Please design the floor of a classroom robot's controller housing. Datum: the seam with the upper shell, midway between four M4 screws at x = ±32, y = ±48 that run through everything; x left, y rear.

The shell's outline is 74.8 mm wide, from y = -52.5 to 53.7, with 6.2 mm recesses, 1 mm deep, round the M4 screws. A flat battery lid lies 6 mm below the seam.

The circuit board is 1.6 mm thick with its top at the seam, and soldered leads reach 3 mm below the seam. It is 70.4 mm wide, from y = -50.3 to 51.5, with its corners cut away beyond x = ±27.6, y = ±43.6. It has 2.7 mm holes at x = ±16.5, y = -32 and 33. Over them the shell has bosses with 1.7 mm pilots, 8.5 mm deep. Thumbs press a switch at x = 0, y = -14, and plugs are pushed into sockets along the edges.

On the right, at y = 31.3, the shell has a 6.6 mm wide notch for a 3.4 mm button stem, 4.3 mm above the seam; close the notch below the stem. Pupils should see the electronics. 20,000 a year.

Pupils are to see the board, so the base is clear, smoked polycarbonate, which also stands rough handling. It is a tray 6 mm deep with a 1.6 mm floor, which leaves 1.4 mm under the soldered leads.

One set of four tapping screws holds everything. They enter from below, through 7 mm pillars and the board, into the shell's bosses. Their heads sink into 4.6 mm wells that end 3.2 mm below the seam, so the bottom stays flat on the battery lid and a 9.5 mm screw reaches 6.3 mm into the boss.

Eight slim rests carry the board elsewhere. One is directly under the thumb switch, and six are along the sides, where plugs push.

Posts take the M4 screws' clamping force, and 0.8 mm spigots on them centre the shell. A tab on the right wall rises 4.2 mm and closes the notch, with half of a 4 mm hole for the stem. Everything draws in line, so a two-plate mould is enough.

CAD program (CadQuery, mm):

```python
"""Controller base. z = 0 is the seam."""

import math
import cadquery as cq

HOLE = 4.2  # clearance for M4
DRAFT, ROOT_R = 1, 0.5  # mouldings
SIDES = (1, -1)  # left, right
STACK_HOLES = (64, 96)
POST_D = 7.4
BASE_H = 6
SHELL_WALL = 1.6
SHELL_HALF, SHELL_FRONT, SHELL_REAR = 37.4, -52.5, 53.7
BUTTON_Y = -14
BOARD_T = 1.6
BOARD_SCREWS = [(x, y) for x in (-16.5, 16.5) for y in (-32, 33)]
PAIR_Y = 31.3
PAIR_Z = 4.3
PAIR_HOLE = 4
PAIR_TAB = 6


def slope(degrees):
    return math.tan(math.radians(degrees))


def pillar(d, z0, z1, at=((0, 0),), draft=DRAFT):
    """Round bosses or cored holes that are d across at their tip z1 and widen toward their root z0."""
    root = d / 2 + abs(z1 - z0) * slope(draft)
    return cq.Workplane("XY", origin=(0, 0, z0)).pushPoints(at).circle(root).extrude(z1 - z0, taper=draft)


STACK = [(x * STACK_HOLES[0] / 2, y * STACK_HOLES[1] / 2) for x in SIDES for y in SIDES]


def shell_block(bottom, inset=0.0):
    """The shell's outline, drawn in by inset, from the seam down to bottom."""
    outline = (
        cq.Sketch()
        .rect(2 * (SHELL_HALF - inset), SHELL_REAR - SHELL_FRONT - 2 * inset)
        .vertices()
        .fillet(3 - inset)
    )
    return (
        cq.Workplane("XY", origin=(0, (SHELL_FRONT + SHELL_REAR) / 2, 0))
        .placeSketch(outline)
        .extrude(bottom, taper=DRAFT)
    )


floor = SHELL_WALL - BASE_H
room = shell_block(floor, 1.8).faces("<Z").edges().fillet(ROOT_R)
base = shell_block(-BASE_H).cut(room)

# a tab closes the notch under the pairing button
tab = (
    cq.Workplane("XY")
    .center(1 - SHELL_HALF, PAIR_Y)
    .rect(1.6, PAIR_TAB + 0.1)
    .extrude(PAIR_Z - 0.1, taper=DRAFT)
)
pair_hole = cq.Workplane("YZ", origin=(-33, PAIR_Y, PAIR_Z)).circle(PAIR_HOLE / 2).extrude(-30)
base = base.union(tab).cut(pair_hole)

# webs from the posts into the corners
webs = (
    cq.Workplane("XY")
    .pushPoints([(math.copysign(SHELL_HALF - 3.3, x), SHELL_FRONT + 3.3 if y < 0 else SHELL_REAR - 3.3) for x, y in STACK])
    .placeSketch(cq.Sketch().rect(5, 5).vertices().fillet(1.5))
    .extrude(floor)
)

result = (
    base.union(pillar(POST_D, floor, 0, STACK))
    .union(webs)
    .union(pillar(POST_D - 1.4, 0, 0.8, STACK))
    .union(pillar(7, floor, -BOARD_T, BOARD_SCREWS))
    .union(pillar(2.4, floor, -BOARD_T, [(0, BUTTON_Y), (0, 39.5)] + [(x * 33, y) for x in SIDES for y in (-37, 7.4, 40.5)]))
    .cut(pillar(HOLE + 0.1, -BASE_H, 0.8, STACK, 0.5))
    .cut(pillar(4.6, -BASE_H, -2 * BOARD_T, BOARD_SCREWS))
    .cut(pillar(2.5, -BASE_H, 0, BOARD_SCREWS, 0))
)
```
